- Holds the release valve of a vacuum slab lifter on top of a block at the end of the left arm.
- Valve: a core 100 mm long, lying level, with a G1/4 port in each end. An elbow with 10 mm of thread goes into each port through this part, and at least 7 mm of the thread must reach the core.
- A sleeve on the core, 36 mm outside with a 30 mm bore, is slid by hand. At the tank end this part has to stop it level with the core's end. Gloved fingers need 25 mm below the sleeve.
- Block: top face 76 x 40 mm, the datum for height. Its two M5 threads lie below the valve's axis, 38 mm from the valve's middle toward the tank end and 16 mm toward the other.
- The hand pushes the sleeve with up to 50 N.
- Wet and dusty; 300 a year.

- A U of 3 mm 304 sheet, laser-cut and folded twice, holds the core at both ends. The ears stand 100 mm apart inside, so the two elbows clamp them to the core and no other fastener is needed.
- 3 mm of sheet leaves the elbows just the 7 mm of thread that the core needs.
- The port holes are 13.5 mm, 53 mm above the block. Under the sleeve that leaves 53 - 18 - 3 = 32 mm for fingers, 29 over the screws.
- The ears are 34 mm wide with round ends. That is wider than the sleeve's 30 mm bore, so the tank-side ear is its stop.
- Even if one ear took the whole push, 50 N x 51.5 mm over 28.5 x 3² / 6 = 43 mm3 at a screw hole would be 60 MPa.
- The base has two 5.5 mm holes for the M5 screws, which go in before the valve.

The part in build123d (millimetres):

```python
"""Valve bracket. Origin: middle of the underside."""

from build123d import *

CLEAR_M5 = 5.5
CLEAR_G14 = 13.5
ARM_Z = 245
BLOCK = 40
VALVE_X = -156
VALVE_Z = 318
CORE_L = 100
EAR_T = 3
EAR_W = 34
EAR_SCREW_X = (-194, -140)
X = Vector(1, 0, 0)
Z = Vector(0, 0, 1)
UP = (Align.CENTER, Align.CENTER, Align.MIN)
SIDES = (-1, 1)
BLOCK_TOP_Z = ARM_Z + BLOCK / 2


def on(at, way, x=None):
    """A place whose z axis points along way."""
    return Plane(Vector(at), x_dir=x, z_dir=way).location


def drill(at, way, d, deep, point=False):
    """A hole in the piece being built; a blind one ends in the drill's point."""
    with Locations(on(at, way)):
        Cylinder(d / 2, deep, align=UP, mode=Mode.SUBTRACT)
        if point:
            with Locations((0, 0, deep)):
                Cone(d / 2, 0, 0.3 * d, align=UP, mode=Mode.SUBTRACT)


def boss(at, way, d, high):
    with Locations(on(at, way)):
        Cylinder(d / 2, high, align=UP)


def nearest(vertices, *points):
    return [vertices.sort_by_distance(Vector(*p))[0] for p in points]


def folded_section(path, t, r, plane):
    """The section of folded sheet: path is one face, the metal lies to its left, r is the inside radius."""
    path = [Vector(*p) for p in path]
    ways = [(b - a).normalized() for a, b in zip(path, path[1:])]
    lefts = [Z.cross(w) for w in (ways[0], *ways, ways[-1])]
    other = [p + (a + b) * (t / (1 + a.dot(b))) for p, a, b in zip(path, lefts, lefts[1:])]
    with BuildSketch(plane) as outline:
        Polygon(*path, *other[::-1], align=None)
        for k in range(1, len(path) - 1):
            turns_left = ways[k - 1].cross(ways[k]).Z > 0
            fillet(nearest(outline.vertices(), other[k] if turns_left else path[k]), r)
            fillet(nearest(outline.vertices(), path[k] if turns_left else other[k]), r + t)
    return outline.sketch


x, high = CORE_L / 2 + EAR_T, VALVE_Z - BLOCK_TOP_Z
with BuildPart() as bracket:
    extrude(folded_section([(-x, high), (-x, 0), (x, 0), (x, high)], EAR_T, 4, Plane.XZ), EAR_W / 2, both=True)
    for s in SIDES:
        boss((s * CORE_L / 2, 0, high), X * s, EAR_W, EAR_T)
    drill((-x, 0, high), X, CLEAR_G14, 2 * x)
    for screw_x in EAR_SCREW_X:
        drill((screw_x - VALVE_X, 0, 0), Z, CLEAR_M5, EAR_T)

result = bracket.part
```
